Where a furnace's heater circuit leaves its rods, a standing M6 terminal must be held off an earthed steel end plate at 230 V and 27 A, in air and metal at up to about 300 °C. The plate offers two M4 studs, 16 mm long and 42 mm apart, each with a welded flange 5.5 mm across and 0.8 mm high at its root, and the terminal, an M6 × 40 hexagon bolt, stands midway between them. Every live part must stay at least 10 mm from the plate, the nut is tightened against the bolt with one spanner, and four in each furnace make 240 a year.

Common plastics fail at 300 °C, so this is steatite. It is dry-pressed, with every feature along the pressing direction, and glazed outside against tracking.

A post 24 mm across and 45 mm high lifts the connection off the plate. The bolt goes in from below. Its head sits against the end of a hexagon pocket 30 mm deep, which leaves 26 mm of air between the head and the plate. The pocket is 10.5 mm across flats, so it stops the 10 mm head from turning under the spanner. The 15 mm of ceramic above it takes the clamping force in compression.

The foot is a rounded slot shape, 60 × 28 mm and 8 mm thick, which leaves half of each stud for washers and nut. Its 5 mm holes open into sinks 7 mm across and 1.5 mm deep at the seat. Without them the foot would rock on the studs' flanges and crack.

CAD program (CadQuery, mm):

```python
"""Terminal insulator. The terminal bolt's head lies deep in a hexagon pocket, far from the earthed plate."""

import math

import cadquery as cq

EDGE = 0.5  # half the chamfer round the post's top
POST_D = 24
POST_H = 45
POST_SEAT = 30
POST_POCKET = 10.5
POST_FOOT, POST_FLANGE, POST_STUDS, POST_STUD_HOLE = (60, 28), 8, 42, 5
POST_STUD_SINK = (7, 1.5)  # under the foot, over a stud's flange and weld
M3, M4, M6 = 3, 4, 6
CLEAR = {M3: 3.4, M4: 4.5, M6: 6.6}

post = cq.Workplane("XY").circle(POST_D / 2).extrude(POST_H).faces(">Z").edges().chamfer(2 * EDGE)
foot = cq.Workplane("XY").slot2D(*POST_FOOT, angle=90).extrude(POST_FLANGE)
pocket = cq.Workplane("XY").polygon(6, POST_POCKET / math.cos(math.pi / 6)).extrude(POST_SEAT)
bolt_hole = cq.Workplane("XY").circle(CLEAR[M6] / 2).extrude(POST_H)

studs = [(0, -POST_STUDS / 2), (0, POST_STUDS / 2)]
stud_holes = cq.Workplane("XY").pushPoints(studs).circle(POST_STUD_HOLE / 2).extrude(POST_FLANGE)
stud_sinks = cq.Workplane("XY").pushPoints(studs).circle(POST_STUD_SINK[0] / 2).extrude(POST_STUD_SINK[1])

result = post.union(foot).cut(pocket).cut(bolt_hole).cut(stud_holes).cut(stud_sinks)
```
